- One lamp has to light six eyes in a toy spider's head. This part brings the light up.
- Datum: the flat seat inside the head, height 0; x runs forward from the rear row of eyes.
- The head has six holes of 1.7 mm, in two rows of three, 3.1 mm apart across. The rows are at x = 0 and x = 3.5.
- The fur round the eyes ends about 3.7 mm above the seat at the rear row and 2.9 mm at the front row.
- The lamp is red, 3 mm across, upright at x = 3.3 on the centre line. Its top is 4.8 mm below the seat. It belongs to the lower half of the toy and must not be touched as the halves close.
- Children will poke the eyes. Indoor use.
- 200,000 a year.

Six separate eyes would be six pieces to place, so all of them stand on one plate and go in together. It is injection moulded in red polycarbonate, which passes the lamp's light and survives poking.

The plate is 6.3 by 8 mm and 1.1 mm thick. It lies flat against the seat, where it can be glued from inside, and a push on an eye is spread over the glued face. The eyes are 1.5 mm pins in the 1.7 mm holes. They rise 3.7 and 2.9 mm, level with the fur, and their tips are rounded by 0.5 mm.

The plate's underside is flat and lies open to the lamp, 3.7 mm above its top. The gap means that the halves close without contact and no wire has to reach the upper half.

A seventh pin below the plate, to gather the light close to the lamp, would light one eye and not six. Light that enters a pin's flat end runs within 39° of upright in polycarbonate, so it spreads only 0.9 mm sideways in the plate: the front middle eye would stand over the pin and be lit, and the other five would get little but stray light. Without the pin, the lamp shines straight on the plate under all six eyes, the farthest of which stand 50° off its axis.

The usual domed lamp has too narrow a beam for that. The designer of the lower half is therefore asked for a flat-topped red lamp, 3 mm across and in the same place, with a viewing angle of 110° or more. At 50° it still gives about 0.6 of its full strength. With the longer way and the slant, the two outer eyes of the rear row get about a sixth of the front middle eye's light (0.6 × cos³ 50° = 0.16), so they are lit, but dimmer.

CAD program (OpenSCAD, mm):

```openscad
// Eye insert. Six light pipes on a plate; the lamp shines on its flat underside across a gap, so that no lead goes to the upper shell.
// Drawn in its place in the toy: the seat is at z = 27.8 and the rear row of eyes at x = 108.5.

$fn = 96;
eps = 0.01;

EYE_D = 1.5;
EYE_PITCH = 3.1;
EYE_ROWS = [[108.5, 31.7], [112, 30.9]];  // rows: x, and a height 0.2 above the eyes' tips
EYE_SEAT = 27.8;
EYE_PLATE = [107.3, 113.6, 3.9];
THIN = 1.1;  // the plate
PLATE_R = 1.2;
TIP_R = 0.5;

// Round post from the height root to the height tip, d across, with its top edge rounded.
module boss(d, root, tip, r) {
    rotate_extrude()
        polygon(concat(
            [[0, root], [d / 2, root]],
            [for (i = [0:24]) let (a = i * 90 / 24)
                [d / 2 - r + r * cos(a), tip - r + r * sin(a)]],
            [[0, tip]]
        ));
}

module plate() {
    x0 = EYE_PLATE[0];
    x1 = EYE_PLATE[1];
    half = EYE_PLATE[2];
    translate([(x0 + x1) / 2, 0, EYE_SEAT - THIN])
        linear_extrude(THIN)
            offset(r = PLATE_R)
                square([x1 - x0 - 2 * PLATE_R, 2 * half + 0.2 - 2 * PLATE_R], center = true);
}

union() {
    plate();
    for (row = EYE_ROWS, k = [-1:1])
        translate([row[0], k * EYE_PITCH, 0])
            boss(EYE_D, EYE_SEAT - eps, row[1] - 0.2, TIP_R);
}
```
